Hold a glass laser tube down in its cradle, gently and without tools. Tubes vary from 55 to 60 mm in diameter, and one piece must suit them all.

The cradle has a screw on each side, M4 with a 9 mm head, pointing outward; the faces they stand on are 62 mm apart. Measured from the screws' height, the tube's axis lies 21.5 mm up for a 55 mm tube and 24.8 mm up for a 60 mm one. The cradle carries the tube's weight. This piece only stops it from lifting or rolling, with roughly 10 to 25 N downward. Glass must not be pinched at a point.

It stays on for years, on warm glass, in smoky air. The builder takes it off to change the tube, with the screws left in. 200 a year.

An elastic strap covers the range of diameters without adjustment. Screw to screw it measures 22 + π × 31 = 119 mm unstretched. Over a 55 mm tube the path is 130 mm and over a 60 mm one 144, so it stretches 9 to 20%.

It is 20 mm wide and 2.8 thick. A slot 11 mm wide splits each side into two strands of 4.5 mm. These do most of the stretching, while the full-width pad on top spreads the pressure on the glass. In silicone of about 2 MPa modulus the pull is some 5 to 12 N a side, or 10 to 24 N down.

The slots are also the hooks. A 9 mm screw head passes through the 11 mm width, and the lower end narrows to 4.2 mm round the M4 shank. Six ribs run across the top of the pad.

Silicone stands the warmth for years. The strap is pressed in a mould over a core that forms its bow.

CAD program (build123d, mm):

```python
"""Tube strap. x runs along the tube and z up; the screws' height, from which the brief measures, is z = 56 here."""

from build123d import *

STAND_L = 62
HOOK_Z = 56
STRAP_W, STRAP_T, STRAP_Z, STRAP_SLOT, STRAP_PAD, STRAP_RIBS = 20, 2.8, 67, 11, 93, (6, 11)  # ribs: count, degrees apart
CUT = Mode.SUBTRACT


def outline(points):
    area = sum(a[0] * b[1] - a[1] * b[0] for a, b in zip(points, points[1:] + points[:1]))
    return points if area > 0 else points[::-1]


def both_halves(points):
    return outline(points + [(-u, v) for u, v in reversed(points)])


def arch(radius, low):
    """The area under the strap's bow."""
    with BuildSketch(Plane.YZ) as area:
        with Locations((0, STRAP_Z)):
            Circle(radius)
            Rectangle(2 * radius, 2 * radius, align=(Align.CENTER, Align.MAX), mode=CUT)
            Rectangle(2 * radius, STRAP_Z - low, align=(Align.CENTER, Align.MAX))
    return area.sketch


inner, low = STAND_L / 2, HOOK_Z - 7
with BuildPart() as strap:
    extrude(arch(inner + STRAP_T, low), amount=STRAP_W / 2, both=True)
    with BuildSketch(Plane.YZ):  # ribs across the pad
        with Locations((0, STRAP_Z)), PolarLocations(inner + STRAP_T - 0.8, STRAP_RIBS[0], 90 - STRAP_RIBS[1] * (STRAP_RIBS[0] - 1) / 2, STRAP_RIBS[0] * STRAP_RIBS[1]):
            Circle(1.7)
    extrude(amount=STRAP_W / 2, both=True)
    extrude(arch(inner, low), amount=STRAP_W, both=True, mode=CUT)
    fillet(strap.edges().filter_by(Axis.Y).group_by(Axis.Z)[0], 9)
    with BuildSketch(Plane.XZ) as eye:  # each end is a long eye that hooks under a screw
        Polygon(*both_halves([(2.1, HOOK_Z), (STRAP_SLOT / 2, HOOK_Z + 6), (STRAP_SLOT / 2, STRAP_PAD)]), align=None)
        fillet(eye.vertices().group_by(Axis.Y)[-1], 1.5)
        with Locations((0, HOOK_Z)):
            Circle(2.1)
    extrude(amount=STAND_L, both=True, mode=CUT)

result = strap.part
```
